We need the underside of a mains-powered table appliance. It closes the housing and carries feet, cord and terminals.

Datum: its underside, on the axis, 9.5 mm above the table; front is -y. M4 screws pull it to a frame 40.5 mm up, at (±46, ±8.5). The housing shell rests on it 6.5 mm up; the shell's flat flange runs from radius 55 to 59.8 mm. To key the shell, four tongues reach in from the flange to radius 47 mm beside the feet, cut to 7.9 mm radius about the stems: one on either side of the foot at 90°, one on the front side of each of the others. Three M6 foot stems enter up to 14 mm at radius 47 mm, at 90°, 210° and 330°; they must turn by finger yet keep their setting.

A fan of 21 mm radius turns on the axis between 18.5 and 27.5 mm, blowing up at a motor. Loose wires run nearby. A 6.4 mm cord enters at 60°, 18.5 mm up, and may be pulled with 60 N. A three-pole terminal block sits 11 mm up at radius 38 mm, 122°, with screws 4 mm either side along the radius. Chocolate may drip at (12, 42.5). Build 50,000 a year.

So many bosses in one piece call for injection moulding; live terminals call for a flame-retardant grade. I choose PP V0 with a 2 mm floor.

Four hollow pillars reach the frame, with 2.5 mm roofs under the screw heads. Each foot gets a hexagon pocket for an M6 nut, staked in by heat, and a seat above it for an O-ring that drags on the stem. A cap over each stem keeps it from the wiring.

A duct of 22.5 mm radius surrounds the fan and holds the wires off. Fourteen slots inside it admit air through about 480 mm²; eight at the front release it through about 510 mm².

The cord lies on a saddle between two screw bosses. A 1.8 mm rib ties the saddle to the duct. Taken alone, its 14.8 mm length sees 60 × 17.9 / 66 = 16 MPa at the root. A 3 mm hole drains the drips.

The part in CadQuery (millimetres):

```python
"""Bottom cover."""

from math import cos, pi, radians, sin, tan
import cadquery as cq

WALL = 2
DRAFT = 1
PILOT = 2.15
CLEAR_4 = 4.5
Z_COVER = 9.5
Z_SHELL = 16
Z_PILLAR = 50
COVER_R0, COVER_R1, COVER_H = 56.5, 61.5, Z_SHELL - Z_COVER
PILLAR_X, PILLAR_Y, PILLAR_ROOF = 46, 8.5, 2.5
FOOT_CIRCLE = 47
STEM_L = 16
STEM_HEAD = 2
NUT_POCKET = 6.5
NUT_H = 5.2
FOOT_BOSS = 15.2
FRICTION_SEAT = 9.3
FRICTION_ROOM = 2.4
DUCT_R, DUCT_WALL, VENT_W = 22.5, 1.4, 3
STEM_ROOM = STEM_L - STEM_HEAD + 1
BOSS_D = 6.4
Z_FAN = 32.5
FAN_H = 9
DRAIN_AT = (12, 42.5)
DRAIN_D = 3
CORD_D = 6.4
CORD_ANGLE = 60
CLAMP_R = 38
CLAMP_SCREWS = 8
Z_CLAMP = 32
PILOT_DEPTH, CLAMP_CORE = 11, 3.2
CLAMP_CORE_H = Z_CLAMP - Z_COVER - PILOT_DEPTH - WALL
BLOCK_R, BLOCK_ANGLE, Z_BLOCK, POLE_PITCH = 38, 122, 20.5, 8
FEET = cq.Workplane("XY").polarArray(FOOT_CIRCLE, 90, 360, 3)
PILLARS = cq.Workplane("XY").rarray(2 * PILLAR_X, 2 * PILLAR_Y, 2, 2)
BLOCK = cq.Workplane("XY").transformed(rotate=(0, 0, BLOCK_ANGLE)).center(BLOCK_R, 0)
BLOCK_BOSSES = BLOCK.pushPoints([(side * POLE_PITCH / 2, 0) for side in (-1, 1)])
CLAMP = cq.Workplane("XY").transformed(rotate=(0, 0, CORD_ANGLE)).center(CLAMP_R, 0)
CLAMP_BOSSES = CLAMP.pushPoints([(0, side * CLAMP_SCREWS) for side in (-1, 1)])


def placed(body, places, z=0):
    """Copies of body at each of the places, raised by z."""
    shape = body.val().translate(cq.Vector(0, 0, z))
    return places.eachpoint(lambda loc: shape.moved(loc), True)


def revolved(rows):
    return cq.Workplane("XZ").polyline(rows).close().revolve(360, (0, 0, 0), (0, 1, 0))


def peg(d, height, draft=DRAFT):
    """A drafted boss or core pin from z = 0 to height, d across at its tip."""
    return revolved([(0, 0), (d / 2 + abs(height) * tan(radians(draft)), 0), (d / 2, height), (0, height)])


def boss(d, height, draft=DRAFT):
    """A peg with a rounded root, which reaches into the wall that it stands on."""
    lean = radians(draft)
    root, sink = d / 2 + height * tan(lean), -0.5
    reach = 0.6 * tan(pi / 4 - lean / 2)  # from the corner to the ends of its 0.6 mm rounding
    return (
        cq.Workplane("XZ")
        .moveTo(0, sink)
        .lineTo(root + 0.7, sink)
        .lineTo(root + 0.7, 0)
        .lineTo(root + reach, 0)
        .tangentArcPoint((root - reach * sin(lean), reach * cos(lean)), relative=False)
        .lineTo(d / 2, height)
        .lineTo(0, height)
        .close()
        .revolve(360, (0, 0, 0), (0, 1, 0))
    )


def ring(outside, bore, z0, z1):
    return revolved([(bore / 2, z0), (outside / 2, z0), (outside / 2, z1), (bore / 2, z1)])


staked = True

pillar, clamp, block, duct = (z - Z_COVER for z in (Z_PILLAR, Z_CLAMP, Z_BLOCK, Z_FAN + FAN_H / 2))
cover = (
    revolved([(0, 0), (COVER_R0, 0), (COVER_R1, COVER_H), (COVER_R1 - 2.5, COVER_H), (COVER_R0 - 0.8, WALL), (0, WALL)])
    .edges(cq.selectors.RadiusNthSelector(0))
    .fillet(1)
    .faces("<Z")
    .edges("%CIRCLE")
    .fillet(4)
)

ribs = (
    cq.Workplane("XY", origin=(0, 0, 1))
    .pushPoints([(-PILLAR_X, 0), (PILLAR_X, 0)])
    .rect(2.2, PILLAR_Y)
    .extrude(pillar - 3, taper=0.6)
)
cover = (
    cover.union(ribs)
    .union(placed(boss(12.8, pillar - WALL, 0.7), PILLARS, WALL))
    .cut(placed(peg(9.4, pillar - PILLAR_ROOF, 0.7), PILLARS))
    .cut(PILLARS.circle(CLEAR_4 / 2).extrude(pillar + 1))
)

# these bosses centre and key the shell, and their caps part the feet's stems from the wiring
cover = (
    cover.union(placed(peg(FOOT_BOSS, NUT_POCKET + 3.4), FEET, 1))
    .union(placed(peg(10.4, STEM_ROOM + 1), FEET, 1))
    # for an M6 nut, 10 across its flats
    .cut(FEET.polygon(6, 2 * 5.1 / cos(pi / 6)).extrude(NUT_POCKET, taper=0.6))
    .cut(placed(peg(FRICTION_SEAT, NUT_POCKET + FRICTION_ROOM), FEET))
    .cut(placed(peg(6.6, STEM_ROOM), FEET))
)
if staked:  # a hot punch sinks the pocket's mouth and turns it in over the nut
    cover = cover.union(placed(ring(12.4, 8.8, 0, NUT_POCKET - NUT_H), FEET)).cut(FEET.circle(8).extrude(0.3))

# the cord's saddle
cover = cover.union(CLAMP.rect(2.2, 2 * CLAMP_SCREWS).extrude(clamp - 0.8 * CORD_D, taper=DRAFT))
# a rib to the duct takes a pull on the cord
rib_l = CLAMP_R - DUCT_R - DUCT_WALL / 2
cover = cover.union(CLAMP.center(-rib_l / 2, 0).rect(rib_l, 1.8).extrude(clamp - 1.2 * CORD_D, taper=DRAFT))
for places, height in ((CLAMP_BOSSES, clamp), (BLOCK_BOSSES, block)):
    cover = cover.union(placed(boss(BOSS_D - 0.4, height - WALL), places, WALL))
    cover = cover.cut(placed(peg(PILOT, -min(PILOT_DEPTH, height - WALL), 0.6), places, height))
# these tall bosses are cored from below
cover = cover.cut(placed(peg(CLAMP_CORE, CLAMP_CORE_H), CLAMP_BOSSES))

# The duct leads the fan's air up to the motor, and keeps the wires out of the fan
cover = cover.union(
    revolved([(DUCT_R - 0.3, 1), (DUCT_R + DUCT_WALL + 0.3, 1), (DUCT_R + DUCT_WALL, duct), (DUCT_R, duct)])
)

# air comes in within the duct and leaves at the front
cover = (
    cover.cut(cq.Workplane("XY").polarArray(15, 0, 360, 14).slot2D(12, VENT_W).extrude(WALL))
    .cut(cq.Workplane("XY").polarArray(39, 235, 80 / 8, 8, fill=False).slot2D(22, VENT_W).extrude(WALL))
    .cut(cq.Workplane("XY").pushPoints([DRAIN_AT]).circle(DRAIN_D / 2).extrude(WALL))
)

result = cover
```
